Two glue hoses and some thin air lines cross from a cabinet to a workbench above the operator's hands. They are tied to a straight arm held in a clamp on the cabinet.

- The split clamp is 40 mm long with a round bore of 25.06 mm. Distances below are from its middle, at the normal setting.
- Lines are tied along the bench side, the last at 548 mm. A tether holds the other side at 376 mm.
- The arm must slide through the clamp, up to 347 mm further out or 236 mm in, and be clamped anywhere between.
- Load: 50 N at the tip.
- Ends must be safe at head height.
- Resin drips are wiped off with solvent.
- One a machine, 120 a year.

The clamp calls for a smooth round arm of 25 mm, and sliding rules out any step or cross hole along it. I take drawn precision tube in 304, 25 x 2 mm, saw it square and polish it. Solvent would attack paint, and the clamp would scrape it.

The tube is 1,024 mm long. With a 3 mm plug head at each end it reaches 580 mm to the bench side and 450 mm to the other, past the last tie and the tether. The open ends take rubber plugs, so no sawn edge faces anyone.

Fully out, the tip is 907 mm from the clamp's edge. There 50 N bends the tube with 45 N m. A section modulus of 770 mm³ gives 59 MPa, and the tip drops about 7 mm, which hoses don't mind. Solid bar would weigh over three times as much and add to the load on the clamp.

The model, in CadQuery:

```python
"""Boom: the arm's tube along Z, from its bench end at z = 0. At the normal setting the clamp's middle is at z = 577."""

import cadquery as cq

BOOM_D = 25
BOOM_TIP = 580
BOOM_TAIL = 450
BOOM_WALL = 2
BOOM_PLUG = 3
BOOM_L = BOOM_TIP + BOOM_TAIL - 2 * BOOM_PLUG

bore = BOOM_D - 2 * BOOM_WALL
outside = BOOM_D
length = BOOM_L

result = cq.Workplane("XY").circle(outside / 2).circle(bore / 2).extrude(length)
```
